Twelve of these make the poles of an alternator's rotor, one every 30 degrees, and each must send about 0.2 mWb across to the stator, whose bore has a radius of 39.5 mm. Each is bonded to a round seat of radius 36.05 mm, 21.5 mm long, between ribs 14.65 mm apart, and is held from outside by a non-magnetic band whose inner radius is 38.6 mm. The rotor reaches 9,000 rpm beside windings at up to 145 °C, in an open and sometimes damp air stream, and 240,000 are needed a year.

Only 2.5 mm of radial depth is left between glue and band, so the material must be strong: sintered NdFeB, in a grade for 150 °C because of the windings.

At 14.5 mm wide and 21.5 mm long the face is 312 mm², so 0.2 mWb asks for 0.64 T. With 2.5 mm of magnet and about 0.95 mm of glue, band and air in the path, some 72% of the magnet's 1.3 T remains, or 0.94 T. The difference covers leakage at sides and ends and the loss with heat.

Both faces are arcs about the shaft's axis, radius 36.1 inside and 38.6 outside. The glue film and the air gap are then even. The sides are parallel, with 0.15 mm of play between the ribs.

Each blank is pressed along its field, sintered and ground to size. The long edges get 0.3 mm chamfers, as sharp ones chip, and nickel plating keeps out damp.

The part in build123d (millimetres):

```python
"""Magnet."""

from build123d import *

CORE_L = 21.5
CORE_BORE = 79
AIR_GAP = 0.5
SLEEVE_T = 0.4
ROTOR_D, ROTOR_L = CORE_BORE - 2 * AIR_GAP, CORE_L
MAGNET_W = 14.5
MAGNET_T = 2.5
MAGNET_EDGE = 0.3
MAGNET_OUT_D = ROTOR_D - 2 * SLEEVE_T
MAGNET_IN_D = MAGNET_OUT_D - 2 * MAGNET_T
grinding_stock = 0

with BuildPart() as part:
    with BuildSketch():
        Circle(MAGNET_OUT_D / 2 + grinding_stock)
        Circle(MAGNET_IN_D / 2 - grinding_stock, mode=Mode.SUBTRACT)
        Rectangle(MAGNET_W + 2 * grinding_stock, ROTOR_D, align=(Align.CENTER, Align.MIN), mode=Mode.INTERSECT)
    extrude(amount=ROTOR_L)
    chamfer(part.edges().filter_by(Axis.Z), MAGNET_EDGE + grinding_stock)

result = part.part
```
